The hollow base of a welding robot is closed from below by a thin steel disc. Sockets and a circuit board inside must stay free of grinding dust and splashed water (IP54). This part seals the disc to the base.

- Seat: a flat ring in the base, facing down, between a 268 mm opening and the wall of a 292 mm recess.
- Disc: 290 mm across, 2 mm thick, resting 2 mm off the seat when screwed down.
- Screws: twelve M4, evenly spaced on a 280 mm circle about the same centre.
- The seal must stay in place while the disc is offered up from below.
- Quantity: 500 a year.

Twelve M4 screws on a 2 mm disc can't press hard, and between them lie 280π/12 = 73 mm of thin sheet. The seal must therefore be soft. I choose closed-cell EPDM sponge, 3 mm thick: closing the 2 mm gap squeezes it by a third, and closed cells don't soak up water.

The ring runs from 268 mm, flush with the opening, to 291 mm, which leaves 0.5 mm all round in the recess. The screw holes are 4.5 mm. That leaves 3.75 mm of sponge inside each hole and 3.25 mm outside, so the seal passes the screws on both sides.

An adhesive back holds it to the downward-facing seat during fitting. It is a flat shape with no fine detail, so a steel-rule die cuts outline and holes in one stroke.

The model, in build123d:

```python
"""Floor gasket."""

import math
from build123d import *

CLEARANCE = {3: 3.4, 4: 4.5, 5: 5.5, 6: 6.6, 8: 9, 10: 11, 16: 18}
GASKET = 3


def way(side):
    return Vector(*[(1 if side[0] == "+" else -1) * (side[1] == name) for name in "XYZ"])


def spot(axis, level, at=(0, 0)):
    point = list(at)
    point.insert("XYZ".index(axis[-1]), level)
    return Vector(*point)


def polar(radius, angle, at=(0, 0)):
    return at[0] + radius * math.cos(math.radians(angle)), at[1] + radius * math.sin(math.radians(angle))


def ring(count, circle, thread=None, first=0, at=(0, 0)):
    return [polar(circle / 2, first + 360 * k / count, at) for k in range(count)]


def hull(axis, level, discs, grow=0):
    """The flat outline that a band takes round discs (a, b, radius), listed anticlockwise."""
    discs = [(a, b, r + grow) for a, b, r in discs]
    if len(discs) == 1:
        return Face(Wire.make_circle(discs[0][2], Plane(spot(axis, level, discs[0][:2]), z_dir=way("+" + axis[-1]))))
    pairs = list(zip(discs, discs[1:] + discs[:1]))
    normals = [math.degrees(math.atan2(q[1] - p[1], q[0] - p[0]) - math.acos((p[2] - q[2]) / math.dist(p[:2], q[:2]))) for p, q in pairs]
    on = lambda disc, angle: spot(axis, level, polar(disc[2], angle, disc))
    edges = []
    for k, (p, q) in enumerate(pairs):
        sweep = (normals[k] - normals[k - 1]) % 360
        edges += [Edge.make_three_point_arc(*(on(p, normals[k] - sweep * f) for f in (1, 0.5, 0))), Edge.make_line(on(p, normals[k]), on(q, normals[k]))]
    return Face(Wire(edges))


FLOOR_D = 290
FLOOR_OPENING = 268
FLOOR_SCREWS = ring(12, 280, first=15)
outline = [(0, 0, FLOOR_D / 2 + 0.5)]
opening = [(0, 0, FLOOR_OPENING / 2)]
screw_holes = FLOOR_SCREWS
thread = 4

with BuildPart() as gasket:
    with BuildSketch():
        add(hull("Z", 0, outline))
        add(hull("Z", 0, opening), mode=Mode.SUBTRACT)
        with Locations(screw_holes):
            Circle(CLEARANCE[thread] / 2, mode=Mode.SUBTRACT)
    extrude(amount=GASKET, dir=(0, 0, 1))

result = gasket.part
```
